- Pull-out side stop that centres paper in a two-hole punch.
- Datum, mm, guide pushed in: x from the punch's middle, y from the guide's centreline, z from the flat steel face it slides under.
- Passes 10.3×2.4 slots in the base's side walls, x ±58.8. Below, the walls flare out by 5°, to x ±59.5 at z −7.3.
- At x −40 a spring presses a ridge up against it: 1.8 along x, 4 across, 0.5 high, with flanks at 45°. It stands in the middle of a leaf 15 along x and 0.5 thick. At x −18.5 a yoke, 10.3 wide and open down to z −2.4, steers it.
- Paper lies from y 13 towards the user, z −4.7 to 2.
- Paper's left edge: x −74, −105, −125, −139.5 or −148.5. Each setting must click and be marked.
- Stops at both ends; the strip's end stays in the yoke.
- Pushed in, at most 160 long.
- Handled daily; 50,000 a year.

At the widest setting the fence is drawn out by 85.3 mm. A strip 143 mm long then still ends 12 mm beyond the yoke, and stays within the 160 mm limit.

It is 1 mm DC01 steel, 10 mm wide, from a progressive die, then polished and nickel plated for daily handling. A flute pressed 0.5 mm down runs along it. The ridge slides on the flute and clicks into a gap at each of the five settings. Ticks show the setting at the left wall.

The strip runs ahead of the paper, so a fence bent down at its end would miss the sheets. The fence therefore has a wing that reaches 12 mm along their edge and stands as high as the stack. A ledge below catches drooping sheets, and meets the base as the inner stop. The outer stop is a tongue 4 mm wide, lanced from the strip and joggled down 1.1 mm. Its square end at x 57.5 faces the fence and butts against the leaf's edge at 90 mm, with 7.5 mm of strip left beyond the yoke. A dimple that meets the ridge does not hold: both flanks slope at 45°, so a firm pull presses the sprung ridge 0.5 mm below the flute, and the strip slides on out of the yoke. The flute ends for good at x 47.8, so that the leaf has risen by 89.2 mm. It then lies at z −1.5 to −2, in front of the tongue's end at z −1.1 to −2.1, which still passes the 2.4 mm high slots. A dimple and a small hole sit near the free end.

CAD program (FreeCAD, mm):

```python
"""Paper guide. Its top face lies on z = 0. The fence hangs at the left, and its wing stands beside the paper, over a ledge. The lanced tongue is the outer stop."""

from math import radians, sqrt, tan
import FreeCAD as App
import Part
from FreeCAD import Vector

HOLE_PITCH = 80
STATION_X = HOLE_PITCH / 2
BASE_W = 122
BASE_DRAFT = 5
DECK_Z = 20
BASE_T = 2
PAPER_GAP = 6.7
STEP_Z = DECK_Z + PAPER_GAP
BAR_T = 1
BAR_W = 10
BAR_LEFT = -64.2
BAR_RIGHT = 79
FENCE_H = 5.3
FLUTE_W, FLUTE_R, FLUTE_H, FLUTE_LEFT, FLUTE_RIGHT = 1.2, 0.5, 0.5, -59, 47.8  # ends early, so that the leaf rises in front of the tongue
DIMPLE_D, DIMPLE_H, DIMPLE_X, BAR_HOLE_D, BAR_HOLE_X = 1.2, 1.1, 72.5, 1.5, 76.7
WING_Y, WING_END, WING_ROOT_H, LEDGE_L, LEDGE_W = 7, 25, 7.5, 12, 4.6  # the fence's wing, as high as a full stack, and its ledge
BAR_RANGE, TICK_W, TICK_L, TICK_Y, TICK_DEPTH = [-0.3, 90], 0.5, 1.6, 3.5, 0.2
LEAF_W = 15
CLICK_GAP = 2.6
A6, A5, B5, LETTER, A4 = 148, 210, 250, 279, 297  # lengths of paper to ISO 216, and US letter
BAR_Z, FENCE_X = STEP_Z - BASE_T, BAR_LEFT + BAR_T
WALL_X = BASE_W / 2 - BAR_Z * tan(radians(BASE_DRAFT))
SETTINGS = [FENCE_X + length / 2 for length in (A6, A5, B5, LETTER, A4)]  # how far the guide is drawn out
TICK_XS = [out - WALL_X for out in SETTINGS]  # read at the base's left wall
TONGUE_X, TONGUE_W, TONGUE_L, TONGUE_H = BAR_RANGE[1] - STATION_X + LEAF_W / 2, 4, 4, 1.1  # its square end meets the leaf's edge
FLUTE_GAPS = [(out - STATION_X, CLICK_GAP) for out in SETTINGS]  # middle, length
FLUTE_ENDS = [FLUTE_LEFT, *[x + way * gap / 2 for x, gap in FLUTE_GAPS for way in (-1, 1)], FLUTE_RIGHT]
FLUTES = [((left + right) / 2, right - left) for left, right in zip(FLUTE_ENDS[::2], FLUTE_ENDS[1::2])]  # middle, length


def upright_edges(shape):
    """The straight edges that run along z."""
    return [e for e in shape.Edges if e.BoundBox.XLength < 0.01 and e.BoundBox.YLength < 0.01]


def profile(*runs):
    """A face on y = 0, from runs of (x, z) points: two for a line, three for an arc."""
    edges = []
    for run in runs:
        points = [Vector(x, 0, z) for x, z in run]
        edges.append(Part.Arc(*points).toShape() if len(points) == 3 else Part.makeLine(*points))
    return Part.Face(Part.Wire(edges))


def flute(x, length):
    """A pressed groove under z = 0, sized at its floor, with walls that slope at 45 degrees."""
    grow = FLUTE_H + 0.1
    long, wide = length + 2 * grow, FLUTE_W + 2 * grow
    block = Part.makeBox(long, wide, 2 * grow, Vector(x - long / 2, -wide / 2, -FLUTE_H))
    block = block.makeFillet(FLUTE_R + grow, upright_edges(block))
    floor = min(block.Faces, key=lambda f: f.CenterOfMass.z)
    return block.makeChamfer(grow, floor.Edges)


def dimple(x, depth):
    """A pressed round hollow under z = 0, sized at its floor, with a wall that slopes at 45 degrees."""
    grow = depth + 0.1
    return Part.makeCone(DIMPLE_D / 2, DIMPLE_D / 2 + grow, grow, Vector(x, 0, -depth))


def tongue():
    """The hollow over the lanced tongue, under z = 0: square at the end that faces the fence, with a ramp at the root."""
    foot, grow = TONGUE_X + TONGUE_L, TONGUE_H + 0.1
    corners = [(TONGUE_X, 0.1), (TONGUE_X, -TONGUE_H), (foot, -TONGUE_H), (foot + 2 * grow, 0.1)]
    points = [Vector(x, -TONGUE_W / 2, z) for x, z in corners]
    return Part.Face(Part.makePolygon(points + points[:1])).extrude(Vector(0, TONGUE_W, 0))


seats = [flute(x, length) for x, length in FLUTES] + [dimple(DIMPLE_X, DIMPLE_H), tongue()]
edge, neck, top = BAR_W / 2, -2.2 * BAR_T, STEP_Z - BAR_Z

# ledge, bent out from the foot of the wing
ledge = profile(
    [(LEDGE_W, -2 * BAR_T), (2 * BAR_T, -2 * BAR_T)],
    [(2 * BAR_T, -2 * BAR_T), (2 * BAR_T * (1 - sqrt(0.5)), -2 * BAR_T * sqrt(0.5)), (0, 0)],
    [(0, 0), (BAR_T, 0)],
    [(BAR_T, 0), (BAR_T * (2 - sqrt(0.5)), -BAR_T * sqrt(0.5)), (2 * BAR_T, -BAR_T)],
    [(2 * BAR_T, -BAR_T), (LEDGE_W, -BAR_T)],
    [(LEDGE_W, -BAR_T), (LEDGE_W, -2 * BAR_T)],
).extrude(Vector(0, -LEDGE_L, 0))
ledge = ledge.makeFillet(1, upright_edges(ledge)).translated(Vector(BAR_LEFT, WING_END, -FENCE_H))

# fence and wing
rounded = [(WING_END, top), (WING_Y, top), (-edge, -FENCE_H), (WING_Y, -WING_ROOT_H), (WING_Y, neck)]
corners = [
    (-edge, neck), (-edge, -FENCE_H), (WING_Y, -WING_ROOT_H), (WING_END - LEDGE_L - BAR_T, -FENCE_H), (WING_END, -FENCE_H),
    (WING_END, top), (WING_Y, top), (WING_Y, neck),
]
points = [Vector(BAR_LEFT, y, z) for y, z in corners]
fence = Part.Face(Part.makePolygon(points + points[:1])).extrude(Vector(BAR_T, 0, 0))
fence = fence.makeFillet(1, [
    e for e in fence.Edges
    if any(abs(e.CenterOfMass.y - y) + abs(e.CenterOfMass.z - z) < 0.01 for y, z in rounded)
])

# bar, bent down at the left and round at the right
start, end = BAR_LEFT - BAR_W, BAR_RIGHT - edge
outline = Part.Face(Part.Wire([
    Part.makeLine(Vector(start, -edge, 0), Vector(end, -edge, 0)),
    Part.Arc(Vector(end, -edge, 0), Vector(BAR_RIGHT, 0, 0), Vector(end, edge, 0)).toShape(),
    Part.makeLine(Vector(end, edge, 0), Vector(start, edge, 0)),
    Part.makeLine(Vector(start, edge, 0), Vector(start, -edge, 0)),
])).extrude(Vector(0, 0, -FENCE_H))
bend_x, bend_z = BAR_LEFT + 2 * BAR_T, -2 * BAR_T
bar = profile(
    [(BAR_RIGHT + BAR_W, 0), (bend_x, 0)],
    [(bend_x, 0), (bend_x - 2 * BAR_T * sqrt(0.5), bend_z + 2 * BAR_T * sqrt(0.5)), (BAR_LEFT, bend_z)],
    [(BAR_LEFT, bend_z), (BAR_LEFT, neck)],
    [(BAR_LEFT, neck), (BAR_LEFT + BAR_T, neck)],
    [(BAR_LEFT + BAR_T, neck), (BAR_LEFT + BAR_T, bend_z)],
    [(BAR_LEFT + BAR_T, bend_z), (bend_x - BAR_T * sqrt(0.5), bend_z + BAR_T * sqrt(0.5)), (bend_x, -BAR_T)],
    [(bend_x, -BAR_T), (BAR_RIGHT + BAR_W, -BAR_T)],
    [(BAR_RIGHT + BAR_W, -BAR_T), (BAR_RIGHT + BAR_W, 0)],
).translated(Vector(0, -edge, 0)).extrude(Vector(0, BAR_W, 0))
guide = bar.common(outline).fuse(fence).fuse(ledge).removeSplitter()

# flutes, dimple and tongue, pressed through the sheet
for seat in seats:
    guide = guide.fuse(seat.translated(Vector(0, 0, -BAR_T)))
for seat in seats:
    guide = guide.cut(seat)

guide = guide.cut(Part.makeCylinder(BAR_HOLE_D / 2, 3 * BAR_T, Vector(BAR_HOLE_X, 0, -2 * BAR_T)))
for x in TICK_XS:
    corner = Vector(x - TICK_W / 2, TICK_Y - TICK_L / 2, -TICK_DEPTH)
    guide = guide.cut(Part.makeBox(TICK_W, TICK_L, 2 * TICK_DEPTH, corner))
result = guide.removeSplitter()
Part.show(result)
```
